- Seals a round cable where it leaves a plastic cap on a motor, to IP65, in a place that may be oily.
- The same bush serves two caps, so 120,000 are needed a year.
- Datum: the shoulder inside the cap, z = 0, positive outward along the cable.
- Cable: 6.8 mm diameter.
- Hole in the cap: 8.6 mm nominal, tapering between 8.7 and 8.5 mm. It is 3 mm long in one cap and 1.5 mm in the other, with open space beyond.
- Behind the shoulder: a recess 1.5 mm deep and at least 9.7 mm wide, closed at the back by a metal flange on the cable.
- That flange takes any pull on the cable; the bush only seals.

Sealing takes steady pressure on both the cable and the hole, which calls for rubber, and NBR resists oil.

The sleeve is 9.1 mm outside on a 6.8 mm bore, a wall of 1.15 mm. Hole and cable leave (8.6 - 6.8) / 2 = 0.9 mm, so the wall is squeezed by 0.25 mm, about a fifth. That also covers the hole's taper. The sleeve is moulded 2.5 mm long. Rubber keeps its volume, so the squeeze lengthens it: its 68 mm³ in a ring of 21.8 mm² make about 3.1 mm. It fills the longer hole and stands about 0.1 mm out of it, and about 1.4 mm out of the shorter one; both have open space there. A 0.5 mm chamfer starts it into the hole.

A collar, 9.8 mm across and 1.5 thick, fills the recess between shoulder and flange, so the bush can't creep out with the cable.

It is pressed in a shut mould that parts at the collar's back. The flash line then stays off the surfaces that seal.

CAD program (build123d, mm):

```python
"""Lead bush. Its collar lies under z = 0, shut in between the cap and the ferrule, and its sleeve is squeezed between the lead and the hole."""

from build123d import *

LEAD_IN = 0.5
LEAD_D = 6.8
BUSH_D = 9.1
BUSH_L = 2.5
BUSH_COLLAR_D = 9.8
BUSH_COLLAR_L = 1.5


def section(points):
    """A closed half section of (radius, height) points, to be revolved about z."""
    with BuildSketch(Plane.XZ) as sketch:
        with BuildLine():
            Polyline(*points, close=True)
        make_face()
    return sketch.sketch


with BuildPart() as bush:
    revolve(section([(LEAD_D / 2, -BUSH_COLLAR_L), (BUSH_COLLAR_D / 2, -BUSH_COLLAR_L), (BUSH_COLLAR_D / 2, 0), (BUSH_D / 2, 0), (BUSH_D / 2, BUSH_L - LEAD_IN), (BUSH_D / 2 - LEAD_IN, BUSH_L), (LEAD_D / 2, BUSH_L)]), Axis.Z)

result = bush.part
```
